A wall cabinet for breakers has a wiring gutter on each side of its dead front. This part shuts the gap between dead front and removable front, and holds the latter's screws. One design should serve both sides.
- Datum: the dead front's side face (x = 0, outward positive), its front face (z = 0), and the cabinet's middle (y = 0).
- The side face is tapped 10-32 at z = -12.5, y = ±150 and ±335. The dead front ends at y = ±372.
- The front's frame rests at z = 27.8. Its 10-32 screws come in at x = 11, at y = ±350 and at 195 mm to one side of the middle.
- With 50 N on the open door's edge, the front pulls one side outward with about 36 N (14.5 N·m / 403 mm).
- The cabinet's wall is at x = 114.5; leave 95 mm for wires. They also pass below z = -25.
- Earthed through its screws. The yearly number is 8,000.

One folded section can close the gap and carry the threads. I chose a channel of 1.5 mm DC01 steel, 746 mm long, punched, folded and powder coated. It covers the dead front's whole length with 1 mm over at each end.

The web lies against the dead front and runs from z = -23 to 27.8. Both flanges point outward by 17.3 mm, which leaves 97 mm of gutter. The upper one is the seat for the front's frame, and the lower one stiffens the web.

The pull of 36 N is only 12 N for each of three screws. What matters more is repeated tightening, and plain sheet would hold under two turns of thread. The holes are therefore extruded downward by 1.3 mm: 2.8 / 0.794 = 3.5 turns.

Three threads are used, but I put in four, at ±195 and ±350. With the web's four holes also symmetrical, the channel fits either side. Threads and screw seats stay free of powder, for the earth path.

CAD program (OpenSCAD, mm):

```openscad
// Side channel. Shuts off the gutter and takes the trim screws. The origin is at the foot of its web.

$fn = 96;
eps = 0.01;

SIDES = [-1, 1];
NO_10 = 4.83;
NO_10_CLEAR = 5.4;
COLLAR_H = 1.3;  // extruded holes in sheet
BOX_D = 146;
EMBOSS_H = 6;  // mounting embosses on the cabinet's back
RIM_Z = EMBOSS_H + BOX_D;
FACE_T = 1.5;
FACE_W = 276;
SIDE_SCREW_Z = 104.5;
SIDE_SCREW_Y = [-335, -150, 150, 335];
CHANNEL_L = 746;
CHANNEL_Z = 94;
CHANNEL_OUT = 155.3;
FRAME_T = 1.2;
TROUGH_D = 6;
SLOT_X = 149;
TRIM_SCREW_Y = [195, 350];
CHANNEL_TOP = RIM_Z - TROUGH_D - FRAME_T;

wide = CHANNEL_OUT - FACE_W / 2;
high = CHANNEL_TOP - CHANNEL_Z;

// Section of a sheet folded into a channel that opens toward +x, to an inner radius of one thickness.
module folded(wide, high, t) {
    intersection() {
        square([wide, high]);
        difference() {
            offset(r = 2 * t) offset(delta = -2 * t) square([2 * wide, high]);
            offset(r = t) offset(delta = -2 * t) square([2 * wide, high]);
        }
    }
}

module at_trim_screws() {
    for (side = SIDES, y = TRIM_SCREW_Y)
        translate([SLOT_X - FACE_W / 2, side * y, high - FACE_T])
            children();
}

module channel() {
    difference() {
        union() {
            rotate([90, 0, 0])
                linear_extrude(CHANNEL_L, center = true)
                    folded(wide, high, FACE_T);
            at_trim_screws()
                translate([0, 0, -COLLAR_H])
                    cylinder(d = NO_10 + FACE_T, h = COLLAR_H + eps);
        }

        // Extruded holes, tapped 10-32
        at_trim_screws()
            cylinder(d = NO_10, h = 2 * (FACE_T + COLLAR_H), center = true);

        for (y = SIDE_SCREW_Y)
            translate([0, y, SIDE_SCREW_Z - CHANNEL_Z])
                rotate([0, 90, 0])
                    cylinder(d = NO_10_CLEAR, h = 2 * (FACE_T + eps), center = true);
    }
}

channel();
```
